A robot's drive wheel needs a tread on its iron rim, which is 164 mm in diameter and 50 mm wide, with two grooves 5 mm wide and 2 mm deep that start 10 and 35 mm from the inner edge. The axle runs 90 mm above a dry concrete floor. Each wheel normally carries 2.2 kN and briefly 5.4 kN, drives with up to 171 N m at 1.4 m/s, and scrubs sideways when the robot turns on the spot; 400 a year.

Scrubbing under load wears soft rubber away, so I choose a hard polyurethane of about 93 Shore A, which still grips dry concrete.

The axle's height sets the outside at 180 mm and so the thickness at 8 mm. The tread is moulded straight onto the primed rim, which stands in the mould, and the material fills both grooves. The bond has little to do: 171 N m at the rim is about 2.1 kN over 25,800 mm², or 0.08 MPa. The grooves are there for the sideways push in turns, should the bond start to lift at an edge.

Both outer edges have a 4 mm radius, because a sharp edge would tear first when the wheel scrubs. That leaves 42 mm of flat tread on the floor.

The model, in CadQuery:

```python
"""Tyre."""

import cadquery as cq

WHEEL_D = 180
WHEEL_W = 50
TREAD, TREAD_R = 8, 4
TREAD_KEY, TREAD_KEYS = (5, 2), (10, 35)  # grooves in the iron rim that the tread keys into
RIM_D = WHEEL_D - 2 * TREAD


def turned(profile):
    """Revolves (diameter, z) points about z."""
    points = [(d / 2, z) for d, z in profile]
    return cq.Workplane("XZ").polyline(points).close().revolve(360, (0, 0), (0, 1))


KEY_ROOT = RIM_D - 2 * TREAD_KEY[1]
WHEEL_RIM = [(RIM_D, 0), *[point for z in TREAD_KEYS for point in ((RIM_D, z), (KEY_ROOT, z), (KEY_ROOT, z + TREAD_KEY[0]), (RIM_D, z + TREAD_KEY[0]))], (RIM_D, WHEEL_W)]

tyre = (
    turned([(WHEEL_D, 0), (WHEEL_D, WHEEL_W), *WHEEL_RIM[::-1]])
    .edges("%CIRCLE")
    .edges(cq.selectors.RadiusNthSelector(-1))
    .fillet(TREAD_R)
)

result = tyre
```
